This is the outer magnetic pole of a piston that slides in a 25 mm bore: it takes flux from magnets 21.5 mm across and passes it to a fixed steel pole with a 24 mm bore, across 0.4 mm of air. With z = 0 at its lower end, a carrier plate's 21.63 mm step presses in for 0.6 mm and the magnets follow up to z = 14.1; when lowered, the fixed pole surrounds it up to z = 6, and a reserve damper with a 24 mm bore ends at z = 7.5 and must stay 0.2 mm clear. A split guide ring, 23.3 mm inside and 1.8 mm wide, has to be fitted from above just over that damper, and the piston's disc, with a 23.15 mm skirt 0.8 mm deep, closes the top at z = 14.3 and must clamp the piece, of which 3,000 are needed a year.

The sleeve carries flux, so it is low-carbon free-cutting steel, turned and nickel plated. The bore is 21.6 mm, which leaves 0.1 mm on the diameter for adhesive round the magnets and 0.03 mm of interference on the carrier plate.

The nose is 23.2 mm across, which gives the 0.4 mm gap to the fixed pole and a wall of 0.8 mm. It ends in a step at z = 7.7, 0.2 mm above the reserve damper. Above that the sleeve is 24.7 mm across, with a 2 mm groove for the guide ring from z = 8.4.

A 45 degree ramp from 23.1 to 24.7 mm spreads the ring as it is pushed down. It starts inside the ring's bore, so no tool is needed to open it. The 23.1 mm end also centres the disc. The length is 14.34 mm, 0.04 mm more than the room, so the disc clamps it.

The part in FreeCAD (millimetres):

```python
"""Sleeve. The outer pole of the piston; it ends 0.24 mm above the magnets."""

import FreeCAD as App
import Part
from FreeCAD import Vector

BORE = 25
COVER_T = 3
PAD_T = 3
POLE_GAP = 0.3
CLEAR = 0.1  # play of a piece that only drops in
WIDE_CLEAR = 0.2  # play of a soft piece, or of a stack of turned ones
FLUX_GAP = 0.8  # air between a moving and a fixed pole, on the diameter
END_GAP = 0.5  # metal stays this far from metal at both ends of the stroke
FINE_EDGE = 0.2  # lead-in chamfer on a thin wall, 45 degrees
STEP_SEAL_L = 1.3
POLE_SEAT_L = 6.5
POLE_BORE = 24
JOINING_SEAT_L = 1.5
JOINING_LAND = 0.5  # on each side of the seal's groove
JOINING_GROOVE_Z = JOINING_SEAT_L + JOINING_LAND
JOINING_T = JOINING_GROOVE_Z + STEP_SEAL_L + JOINING_LAND
DAMPER_T = 1.5
LOWER_DAMPER_RESERVE = 0.2  # under the sleeve's step, which reaches it only if the core damper gives so far
LOWER_DAMPER_SQUEEZE = 0.2  # of its rim, by the body's shoulder
MAGNET_D = 21.5
MAGNET_L = 13.5
BOND = 0.1  # room for adhesive on each side of the magnets, on the diameter
SPIGOT_L = 2.4  # the disc is screwed down on its end
SPIGOT_BORE_L = SPIGOT_L - CLEAR
PLATE_T = 0.6
PLATE_PILOT_L = 0.6
CORE_L = PLATE_T + PLATE_PILOT_L + MAGNET_L + CLEAR  # to the foot of the spigot
PISTON_D = 24.7
SLEEVE_BORE = MAGNET_D + BOND
SLEEVE_NOSE_D = POLE_BORE - FLUX_GAP
SLEEVE_NIP = 0.04  # the disc presses the sleeve so far against the ring plate, which springs and clamps it
WEAR_PLAY = 0.1  # on the diameter; 0.03 to 0.15 with the coats, a bore within 0.01, grooves within 0.02 and walls within 0.015
WEAR_RING_D = BORE - WEAR_PLAY
WEAR_RING_T = 0.8
WEAR_RING_W = 1.8
WEAR_GROOVE_D = WEAR_RING_D - 2 * WEAR_RING_T
WEAR_GROOVE_W = WEAR_RING_W + WIDE_CLEAR
WEAR_LAND = 0.7
RAMP = 0.8  # 45 degrees; starts inside a wear ring's bore and spreads it
SLEEVE_PILOT_D = PISTON_D - 2 * RAMP
SLEEVE_PILOT_L = 1
BODY_Z = PAD_T + COVER_T
LOWER_DAMPER_Z = BODY_Z + POLE_SEAT_L + LOWER_DAMPER_SQUEEZE - DAMPER_T
CORE_Z = POLE_GAP + JOINING_T + END_GAP
SLEEVE_Z = CORE_Z + PLATE_T
DISC_Z = CORE_Z + CORE_L + SPIGOT_L - SPIGOT_BORE_L
SLEEVE_L = DISC_Z + SLEEVE_NIP - SLEEVE_Z
SLEEVE_NOSE_L = LOWER_DAMPER_Z + DAMPER_T + LOWER_DAMPER_RESERVE - SLEEVE_Z
SLEEVE_GROOVE_Z = SLEEVE_NOSE_L + WEAR_LAND


def half_section(*points):
    """Half section of a turned piece on the XZ plane. Points are (diameter, height)."""
    corners = [Vector(d / 2, 0, z) for d, z in points]
    return Part.Face(Part.makePolygon(corners + corners[:1]))


groove_top, pilot_z = SLEEVE_GROOVE_Z + WEAR_GROOVE_W, SLEEVE_L - SLEEVE_PILOT_L
section = half_section(
    (SLEEVE_BORE, FINE_EDGE),
    (SLEEVE_BORE, SLEEVE_L - FINE_EDGE),
    (SLEEVE_BORE + 2 * FINE_EDGE, SLEEVE_L),
    (SLEEVE_PILOT_D - 2 * FINE_EDGE, SLEEVE_L),
    (SLEEVE_PILOT_D, SLEEVE_L - FINE_EDGE),
    (SLEEVE_PILOT_D, pilot_z),
    (PISTON_D, pilot_z - RAMP),
    (PISTON_D, groove_top),
    (WEAR_GROOVE_D, groove_top),
    (WEAR_GROOVE_D, SLEEVE_GROOVE_Z),
    (PISTON_D, SLEEVE_GROOVE_Z),
    (PISTON_D, SLEEVE_NOSE_L),
    (SLEEVE_NOSE_D, SLEEVE_NOSE_L),
    (SLEEVE_NOSE_D, FINE_EDGE),
    (SLEEVE_NOSE_D - 2 * FINE_EDGE, 0),
    (SLEEVE_BORE + 2 * FINE_EDGE, 0),
)
sleeve = section.revolve(Vector(0, 0, 0), Vector(0, 0, 1), 360)

result = sleeve
Part.show(result)
```
